In this screw jack one part is both gear and lifting nut. It turns in place while a Tr 18x4 steel screw, kept from turning, travels through it with 5 kN either way.

Heights are from the worm's axis, which passes 28 mm from the screw's. The steel worm is right-handed and two-start, module 1.375, 12 mm pitch diameter, 20° pressure angle; we want 16:1. Thrust bearings 25 x 42 x 11 sit above and below, between faces that stand still at ±15.5 mm; the upper one is on a cover, which is screwed down until the wheel has no end play. Radial bearings are a 22 mm bore from -18.5 to -12 and a 25 mm bore from +15.5 to +22. The chamber is 48 mm across.

Tooth force is about 430 N, or 840 N stalled, at up to 94 rpm. Grease pumped in at the worm must reach the screw thread. Plan on 1,500 a year.

Sliding teeth and a loaded thread in one piece call for a strong bearing metal, so I use aluminium bronze CuAl10. Journals, washer seats and nut thread are turned in one chucking. The 32 teeth are then hobbed, with a throat that wraps round the worm and gives line contact. Milling them on five axes would save the special hob, but is too slow for 1,500 a year. The hob has the worm's form, but is 15.4 mm across and has a thread 0.2 mm thicker, for root clearance and backlash.

The two bearings leave 9 mm for the rim. The hub is 39 mm long, with 34 mm of full thread: 8.5 turns at about 6 MPa. Seats of 25.01 mm hold the shaft washers for 4 mm next to the rim. Beyond them the hub drops to 24.94 mm, so the washers slide on easily and it runs in the upper bore. The foot is 21.94 mm.

Tooth gaps are cut about 0.2 mm wider than the worm's thread, for backlash. A 3 mm cross hole takes grease from the upper bearing into the thread, and countersinks lead the screw in.

CAD program (CadQuery, mm):

```python
"""Worm wheel. The wheel is also the lifting nut. Its axis is z, and z = 0 lies 25 mm below the worm's axis."""

from math import acos, asin, ceil, cos, pi, radians, sin, sqrt, tan
import cadquery as cq

HEIGHT = 50
CENTRES = 28  # worm to lifting screw
MID = HEIGHT / 2  # height of the mesh
EDGE = 0.5  # usual chamfer
PLAY = 0.06  # running and slip fits
MODULE, TEETH, STARTS, PRESSURE, BACKLASH = 1.375, 32, 2, 20, 0.2  # the backlash also takes up the lower thrust bearing's height tolerance
WHEEL_PD = MODULE * TEETH
WORM_PD = 2 * CENTRES - WHEEL_PD
WORM_LEAD = round(pi * MODULE * STARTS, 3)
THROAT_R, ROOT_R = WORM_PD / 2 - MODULE, WORM_PD / 2 + 1.25 * MODULE  # the wheel's tips and roots, about the worm's axis
WHEEL_OD, FACE, TOOTH_EDGE = 47.2, 9, 0.5
THRUST_D, THRUST_OD, THRUST_H = 25, 42, 11  # thrust ball bearing 51105
RIM_FOOT, RIM_TOP = MID - FACE / 2, MID + FACE / 2
HUB_D, HUB_FOOT, HUB_TOP = THRUST_D - PLAY, 7, 46  # its top runs in the cover
WASHER_D, WASHER_L = THRUST_D + 0.01, 4  # k6 seats of the shaft washers
LOWER_BORE = 22
LOWER_TOP = 13
FOOT_D, FOOT_TOP = LOWER_BORE - PLAY, LOWER_TOP + 0.5
OIL_D, OIL_Z = 3, RIM_TOP + THRUST_H / 2  # a cross hole leads grease from the upper balls into the nut
TR_PITCH = 4
TR_ANGLE = 30
NUT_BORE = 14
NUT_ROOT = 18.5
TR_GAP = 1.4
NUT_MOUTH = 19  # 45 degree countersinks


def turned(*profile):
    """A body of revolution about z, from (diameter, z) corners."""
    return cq.Workplane("XZ").polyline([(d / 2, z) for d, z in profile]).close().revolve(360, (0, 0, 0), (0, 1, 0))


def thread_gap(root, mouth, gap, angle, lead):
    """One turn of a right-hand thread's gap, starting on +x at z = 0."""
    wide = gap + abs(mouth - root) * tan(radians(angle / 2))
    path = cq.Wire.makeHelix(lead, lead, root / 2)
    return (
        cq.Workplane("XZ")
        .polyline([(root / 2, -gap / 2), (mouth / 2, -wide / 2), (mouth / 2, wide / 2), (root / 2, gap / 2)])
        .close()
        .sweep(path, isFrenet=True)
    )


def thread_turns(low, high, pitch, starts=1):
    """The heights at which turns begin, to cover low to high."""
    return [k * pitch for k in range(int(low // pitch) - starts, ceil(high / pitch) + 1)]


def tooth_gap_section(h):
    """A gap of the wheel, about +y, at h above the worm's axis: what the worm's section there sweeps out as it rolls like a rack."""
    pitch_r, root, top = WHEEL_PD / 2, CENTRES - sqrt(ROOT_R ** 2 - h ** 2), WHEEL_OD / 2 + 0.3
    lean = lambda r: -WORM_LEAD / 2 / pi * asin(h / r)
    half = lambda r: (pi * MODULE / 2 + BACKLASH) / 2 - (r - WORM_PD / 2) * tan(radians(PRESSURE))
    inner = max(THROAT_R - 0.5, abs(h) + 0.5)
    rack = [(r, CENTRES - sqrt(r ** 2 - h ** 2)) for r in (inner + (ROOT_R - inner) * k / 100 for k in range(101))]

    def polar(radius, angle):
        return cq.Vector(radius * sin(angle), radius * cos(angle), MID + h)

    def flank(side, radius):
        reach = max((side * lean(r) + half(r)) / pitch_r + abs(acos(y / radius) - sqrt(radius ** 2 - y ** 2) / pitch_r) for r, y in rack if y < radius)
        return polar(radius, side * reach)

    radii = [root + (top - root) * share for share in (0.1, 0.3, 0.53, 0.76, 1)]
    floor = polar(root, lean(ROOT_R) / pitch_r)
    points = [*[flank(-1, r) for r in reversed(radii)], floor, *[flank(1, r) for r in radii]]
    return cq.Wire.assembleEdges([
        cq.Edge.makeSpline(points, parameters=[float(k) for k in range(len(points))]),
        cq.Edge.makeLine(points[-1], points[0]),
    ])


sink = (NUT_MOUTH - NUT_BORE) / 2
wheel = turned((NUT_MOUTH, HUB_FOOT), (FOOT_D - 2 * EDGE, HUB_FOOT), (FOOT_D, HUB_FOOT + EDGE), (FOOT_D, FOOT_TOP), (HUB_D, FOOT_TOP),
               (HUB_D, RIM_FOOT - WASHER_L - EDGE), (WASHER_D, RIM_FOOT - WASHER_L), (WASHER_D, RIM_FOOT), (WHEEL_OD - 2 * TOOTH_EDGE, RIM_FOOT),
               (WHEEL_OD, RIM_FOOT + TOOTH_EDGE), (WHEEL_OD, RIM_TOP - TOOTH_EDGE), (WHEEL_OD - 2 * TOOTH_EDGE, RIM_TOP), (WASHER_D, RIM_TOP),
               (WASHER_D, RIM_TOP + WASHER_L), (HUB_D, RIM_TOP + WASHER_L + EDGE), (HUB_D, HUB_TOP - EDGE), (HUB_D - 2 * EDGE, HUB_TOP),
               (NUT_MOUTH, HUB_TOP), (NUT_BORE, HUB_TOP - sink), (NUT_BORE, HUB_FOOT + sink))

thread = thread_gap(NUT_ROOT, NUT_BORE - 0.4, TR_GAP, TR_ANGLE, TR_PITCH)
for z in thread_turns(HUB_FOOT, HUB_TOP, TR_PITCH):
    wheel = wheel.cut(thread.translate((0, 0, z + TR_PITCH / 2)))

wheel = wheel.cut(cq.Workplane("YZ", origin=(0, 0, OIL_Z)).circle(OIL_D / 2).extrude(THRUST_OD / 2, both=True))

throat = cq.Workplane("XZ", origin=(0, 0, MID)).moveTo(CENTRES, 0).circle(THROAT_R).revolve(360, (0, 0, 0), (0, 1, 0))
wheel = wheel.cut(throat)

gap = cq.Solid.makeLoft([tooth_gap_section((FACE + 0.4) * k / 8) for k in range(-4, 5)])
gaps = cq.Workplane("XY").polarArray(0, 180 / TEETH, 360, TEETH).eachpoint(lambda loc: gap.moved(loc))
wheel = wheel.cut(gaps)

result = wheel
```
